Design the body of a linear slide; it carries everything and bolts to a machine frame of unknown hole spacing. Heights run from the mounting face, x from the centre plane, z from the far end face. Length is 444 mm.

- Two rails, 12 wide and 350 long: x ±33, seat at height 12, starting at z 10.5; fourteen M3 at 25 pitch.
- Screw supports on the same seats: M5 at x ±33, z 5, 373 and 385; 4 mm dowels at x ±28, z 379.
- Plates on both ends: M4 at x ±55, heights 7.5 and 42; dowels at x ±26, height 6.
- A saddle 93 wide is lowered in at z 23 to 124.5.
- The carriage passes at height 50. A cover's skirts end at height 60, x ±49.

Loads: 392 N down, 3.1 kN along the travel in an end strike. Buyers add switches on M3 nuts. Keep falling chips off the rails. 1,500 a year.

The section is constant and 444 mm long, so I extrude it in 6063-T6 and mill only the mounting face, lands with their shoulders, ends and one notch. The mounting face comes first, because the lands are cut from it.

The rail lands stand at height 12 on a 7 mm floor. A shoulder 2 mm high beside each one sets its rail straight. The walls are 48 mm high, which leaves 2 mm under the carriage.

Shelves 3 mm thick reach in to x ±41, 8 mm inside the skirts' outer faces, and catch falling chips. The saddle can't pass between them, so a notch 96 mm wide is milled where it comes down. Along its 105.5 mm the shelves reach only 1 mm inside the skirts' outer faces: they still catch what falls straight down, but a chip thrown inward can get past.

Two T-slots in the back take M6 square nuts at any spacing along the travel, and one in each side takes M3 nuts. Six counterbored M5 holes allow fixing from the front. Two 5 mm holes, 300 mm apart, return the base to its place.

The part in CadQuery (millimetres):

```python
"""Base. Y is the height. Z runs from the outer face of the far end plate, so the base starts at z = 8."""

import math
import cadquery as cq

LENGTH = 460
WIDTH = 120
PLATE = 8  # thickness of both end plates
BASE_LENGTH = LENGTH - 2 * PLATE
STROKE = 230  # 200 working and 15 of overtravel at each end
PITCH = {3: 0.5, 4: 0.7, 5: 0.8, 6: 1.0}  # ISO metric coarse
CLEARANCE = {3: 3.4, 4: 4.5, 5: 5.5, 6: 6.6}  # ISO 273 medium
BREAK = 0.3  # chamfer on edges and mouths
LEAD_IN = 0.5  # chamfer on seats and spigots
DRILL_POINT = 118
REAM_STOCK = 0.2
REAM_RUN_OUT = 0.5
DOWEL_PRESS = 3.98
DOWEL_IN = 8
WALL_HEIGHT = 48
WALL = 6
LIP_X, LIP = 41, 3  # the shelf that shields each rail
NOTCH_X, NOTCH_PLAY, NOTCH_R = 48, 2, 3.5  # a long notch in each shelf lets the saddle straight down onto its blocks
FLOOR = 7
LAND, LAND_X = 12, 23  # height and inner edge of the rail lands
SHOULDER, SHOULDER_WIDTH = 2, 3  # datum rib beside each rail
FLUTE_WIDTH, FLUTE_DEPTH = 6, 1
BASE_FLUTES = (7, 39.5)
BASE_LINE = 15
SENSOR_SLOT = 29.5
SENSOR_MOUTH, SENSOR_LIP = 3.4, 1.2
SENSOR_ROOM = (5.8, 2.7)  # T-slot for ISO 4032 M3 nuts
MOUNT_SLOT_X, MOUNT_MOUTH, MOUNT_LIP = 45, 6.6, 2.5
MOUNT_ROOM = (10.5, 5.6)  # T-slot for DIN 557 M6 nuts
FLOOR_HOLE_X, FLOOR_HOLE_PITCH = 13, 130
FLOOR_BORE = (9.5, 3)  # counterbore for ISO 4762 M5
DATUM_D, DATUM_PITCH = 5, 300  # two 5 H7 holes on the centre line align the base on the machine
PLATE_SCREW_X, PLATE_SCREW_LOW, PLATE_SCREW_HIGH = 55, 7.5, 42
PLATE_THREAD = 11
PLATE_DOWEL_X = 26
CARRIAGE_Z = 77.5  # its middle, when it rests on the buffers at the far end
CARRIAGE_LENGTH = 110
RAIL_X = 33
RAIL_WIDTH = 12
RAIL_LENGTH = 350
RAIL_PITCH = 25
RAIL_HOLES = 14
RAIL_Z = 18.5
SADDLE_HALF = 46.5  # half its width, and from its middle to the buffers at its far end
FIXED_LENGTH = 23
FLOAT_LENGTH = 10
SUPPORT_SHOULDER = 48
FOOT_PITCH = 12
SUPPORT_DOWEL_X = 28  # two dowels take the screw's thrust into the base
BUFFER = 13
SHOULDER_X = RAIL_X + RAIL_WIDTH / 2
FLOAT_Z = CARRIAGE_Z - SADDLE_HALF - BUFFER - FLOAT_LENGTH  # against the end plate, which backs it when the carriage strikes
FIXED_Z = CARRIAGE_Z + CARRIAGE_LENGTH / 2 + STROKE + BUFFER
NOTCH_Z = (CARRIAGE_Z - SADDLE_HALF - NOTCH_PLAY, CARRIAGE_Z + CARRIAGE_LENGTH / 2 + NOTCH_PLAY)
SIDES = (-1, 1)
RAIL_STATIONS = [(RAIL_LENGTH - RAIL_PITCH * (RAIL_HOLES - 1)) / 2 + RAIL_PITCH * k for k in range(RAIL_HOLES)]
RAIL_TAPS = [(s * RAIL_X, LAND, RAIL_Z + z) for s in SIDES for z in RAIL_STATIONS]
FIXED_FEET = [(s * RAIL_X, SUPPORT_SHOULDER, (FIXED_LENGTH + t * FOOT_PITCH) / 2) for s in SIDES for t in SIDES]
FLOAT_FEET = [(s * RAIL_X, SUPPORT_SHOULDER, FLOAT_LENGTH / 2) for s in SIDES]
SUPPORT_TAPS = [(x, LAND, start + z) for start, feet in ((FLOAT_Z, FLOAT_FEET), (FIXED_Z, FIXED_FEET)) for x, _, z in feet]
FIXED_DOWELS = [(s * SUPPORT_DOWEL_X, LAND, FIXED_LENGTH / 2) for s in SIDES]
SUPPORT_DOWELS = [(x, h, FIXED_Z + z) for x, h, z in FIXED_DOWELS]
DATUM_HOLES = [(0, 0, (LENGTH + t * DATUM_PITCH) / 2) for t in SIDES]
FLOOR_HOLES = [(s * FLOOR_HOLE_X, FLOOR, LENGTH / 2 + k * FLOOR_HOLE_PITCH) for s in SIDES for k in (-1, 0, 1)]


def plate_screws(z):
    return [(s * PLATE_SCREW_X, h, z) for s in SIDES for h in (PLATE_SCREW_LOW, PLATE_SCREW_HIGH)]


def plate_dowels(z):
    return [(s * PLATE_DOWEL_X, LAND / 2, z) for s in SIDES]


def mirrored(half):
    return half + [(-x, h, r) for x, h, r in reversed(half)]


def flute(x, height):
    """A shallow groove with sloping flanks in an upright side."""
    low, high, flank = height - FLUTE_WIDTH / 2, height + FLUTE_WIDTH / 2, 1.5 * FLUTE_DEPTH
    return [(x, low, 0.5), (x - FLUTE_DEPTH, low + flank, 0.5), (x - FLUTE_DEPTH, high - flank, 0.5), (x, high, 0.5)]


def fine_line(x, height):
    return [(x, height - 0.7, 0.4), (x - 0.5, height, 0.4), (x, height + 0.7, 0.4)]


def tee(mouth, lip, room):
    """A T-slot as (across, depth)."""
    half = [(-mouth / 2, 0), (-mouth / 2, lip), (-room[0] / 2, lip), (-room[0] / 2, lip + room[1])]
    return half + [(-a, d) for a, d in reversed(half)]


def base_section():
    side, inner, rib, boss = WIDTH / 2, WIDTH / 2 - WALL, SHOULDER_X + SHOULDER_WIDTH, PLATE_SCREW_X - 4.5
    roof = MOUNT_LIP + MOUNT_ROOM[1] + 3.4
    return mirrored([
        *[(MOUNT_SLOT_X + a, d, 0.4 if d else 0) for a, d in tee(MOUNT_MOUTH, MOUNT_LIP, MOUNT_ROOM)],
        (side - LEAD_IN, 0, 0), (side, LEAD_IN, 0.5),
        *flute(side, BASE_FLUTES[0]),
        *fine_line(side, BASE_LINE),
        *[(side - d, SENSOR_SLOT + a, 0.4) for a, d in tee(SENSOR_MOUTH, SENSOR_LIP, SENSOR_ROOM)],
        *flute(side, BASE_FLUTES[1]),
        (side, WALL_HEIGHT, 3), (LIP_X, WALL_HEIGHT, 1), (LIP_X, WALL_HEIGHT - LIP, 1),
        (boss, WALL_HEIGHT - LIP, 1.5), (boss, PLATE_SCREW_HIGH - 3, 2), (inner, PLATE_SCREW_HIGH - 6.5, 2),
        (inner, roof, 3), (rib, roof, 1), (rib, LAND + SHOULDER, 0.5),
        (SHOULDER_X, LAND + SHOULDER, 0), (SHOULDER_X, LAND, 0),
        (LAND_X, LAND, 0), (LAND_X, FLOOR, 3)])


def sketch_of(corners):
    """A closed outline with its corners rounded."""
    outline = cq.Face.makeFromWires(cq.Wire.makePolygon([cq.Vector(x, h, 0) for x, h, _ in corners], close=True))
    for radius in sorted({c[2] for c in corners} - {0}):
        spots = [cq.Vector(x, h, 0) for x, h, r in corners if r == radius]
        outline = outline.fillet2D(
            radius, [v for v in outline.Vertices() if any((v.Center() - s).Length < 1e-6 for s in spots)])
    return cq.Sketch().face(outline.outerWire())


def holes(body, places, outward, *steps, mouth=BREAK, blind=False):
    """Cuts stepped holes in the body. steps: (diameter, depth), from the mouth inward."""
    wall, top = [(steps[0][0] / 2 + mouth, 0)] if mouth else [], mouth
    for d, depth in steps:
        wall += [(d / 2, -top), (d / 2, -depth)]
        top = depth
    r = wall[-1][0]
    tip = top + (r / math.tan(math.radians(DRILL_POINT / 2)) if blind else 0)
    drill = cq.Workplane("XZ").polyline([(0, 0), *wall, (0, -tip)]).close().revolve(360, (0, 0), (0, 1)).val()
    drills = [drill.moved(cq.Location(cq.Plane(origin=place, normal=outward))) for place in places]
    return body.cut(cq.Workplane("XY").newObject(drills))


def drilled_depth(size, thread):
    """A blind tapped hole is drilled three pitches deeper than its thread."""
    return thread + 3 * PITCH[size]


def tapped(body, places, outward, size, thread):
    return holes(body, places, outward, (size, thread), (size - PITCH[size], drilled_depth(size, thread)), blind=True)


def pilot_drill(d):
    return round(d - REAM_STOCK, 1)


def reamed(body, places, outward, d, depth):
    return holes(body, places, outward, (d, depth), (pilot_drill(d), depth + REAM_RUN_OUT), blind=True)


UP, DOWN, MOTORWARD, FARWARD = (0, 1, 0), (0, -1, 0), (0, 0, 1), (0, 0, -1)

base = cq.Workplane("XY", origin=(0, 0, PLATE)).placeSketch(sketch_of(base_section())).extrude(BASE_LENGTH)
base = holes(base, RAIL_TAPS, UP, (3, LAND))
base = holes(base, SUPPORT_TAPS, UP, (5, LAND))
base = holes(base, FLOOR_HOLES, UP, FLOOR_BORE, (CLEARANCE[5], FLOOR), mouth=0)
notch = (
    cq.Workplane("XZ", origin=(0, WALL_HEIGHT, sum(NOTCH_Z) / 2))
    .rect(2 * NOTCH_X, NOTCH_Z[1] - NOTCH_Z[0])
    .extrude(LIP)
    .edges("|Y")
    .fillet(NOTCH_R)
)
base = base.cut(notch)
base = holes(base, DATUM_HOLES, DOWN, (DATUM_D, FLOOR))
base = reamed(base, SUPPORT_DOWELS, UP, DOWEL_PRESS, DOWEL_IN)
for z, outward in ((PLATE, FARWARD), (LENGTH - PLATE, MOTORWARD)):
    base = tapped(base, plate_screws(z), outward, 4, PLATE_THREAD)
    base = reamed(base, plate_dowels(z), outward, DOWEL_PRESS, DOWEL_IN)

result = base
```
